A pair of these plates forms the tension lever of a toggle clamp. Each plate takes 6 mm pins at two points 51.5 mm apart and seats flat against the ends of the pivot bushes there. The pair carries 5.93 kN when the clamp is locked, shared equally, and swings through 49° each cycle. From 22 to 40 mm above the lower pin, rivet heads on the neighbouring pieces sweep past, standing 1.4 mm proud of the plate's seat plane. Coolant and chips are present. With two in each clamp, the need is 20,000 a year.

A flat plate would hit the rivet heads, so the middle is joggled 3.4 mm outward, which leaves 2 mm over them, and 1.5 mm where a head's rounded rim passes the upper joggle. The joggles are centred 13 and 41.5 mm above the lower pin, and both ends stay flat on their bushes.

The bulge costs strength, because the pull no longer runs along the plate. If the ends were free to tilt, bending would be 2,965 N × 3.4 mm / (15.5 × 3² / 6) = 434 MPa, plus 64 MPa of tension. The clamped ends relieve part of that, but plain structural steel is out. I use 3 mm C45, stamped and coined, then quenched and tempered and zinc plated.

The width is 15.5 mm, rounded about the lower pin. The top runs 7 mm past the upper pin, with 3.5 mm corners. Both holes are reamed in one jig to keep the pair matched.

The model, in CadQuery:

```python
"""Lever plate. x runs up the plate from the lower pin, y outward from the seat plane."""

import math
import cadquery as cq

LEVER_L = 51.5  # lower pin to upper pin
PIN_HOLE = 6
THICK = 3  # sheet
LEVER_W = 15.5
LEVER_TOP = 7  # beyond the upper pin
LEVER_BULGE = 3.4  # clears the rivet heads
LEVER_JOGGLE, LEVER_BEND = 30, 4.5
BULGE_FROM, BULGE_TO = 13, 41.5  # middles of the joggles, from the lower pin

JOGGLE_RUN = LEVER_BULGE / math.tan(math.radians(LEVER_JOGGLE))
MITRE = THICK / 2 * math.tan(math.radians(LEVER_JOGGLE / 2))


def side(y, shift):
    """One side of the bent sheet, from the lower end to the upper, with sharp bends."""
    return [
        (-LEVER_W, y),
        (BULGE_FROM - JOGGLE_RUN / 2 + shift, y),
        (BULGE_FROM + JOGGLE_RUN / 2 + shift, y + LEVER_BULGE),
        (BULGE_TO - JOGGLE_RUN / 2 - shift, y + LEVER_BULGE),
        (BULGE_TO + JOGGLE_RUN / 2 - shift, y),
        (LEVER_L + LEVER_W, y),
    ]


# the bends: inside edges lie mid-height, outside edges at the bottom and top
inside = cq.selectors.BoxSelector((0, 1, -1), (LEVER_L, THICK + LEVER_BULGE - 1, 1))
bottom = cq.selectors.BoxSelector((0, -0.5, -1), (LEVER_L, 0.5, 1))
top = cq.selectors.BoxSelector(
    (0, THICK + LEVER_BULGE - 0.5, -1), (LEVER_L, THICK + LEVER_BULGE + 0.5, 1)
)

sheet = (
    cq.Workplane("XY")
    .polyline(side(0, MITRE) + side(THICK, -MITRE)[::-1])
    .close()
    .extrude(LEVER_W, both=True)
    .edges("|Z")
    .edges(inside)
    .fillet(LEVER_BEND)
    .edges("|Z")
    .edges(bottom + top)
    .fillet(LEVER_BEND + THICK)
)

lever_side = (
    cq.Workplane("XZ")
    .moveTo(0, -LEVER_W / 2)
    .lineTo(LEVER_L + LEVER_TOP, -LEVER_W / 2)
    .lineTo(LEVER_L + LEVER_TOP, LEVER_W / 2)
    .lineTo(0, LEVER_W / 2)
    .threePointArc((-LEVER_W / 2, 0), (0, -LEVER_W / 2))
    .close()
    .pushPoints([(0, 0), (LEVER_L, 0)])
    .circle(PIN_HOLE / 2)
    .extrude(LEVER_W, both=True)
    .edges("|Y and >X")
    .fillet(3.5)
)

result = sheet.intersect(lever_side)
```
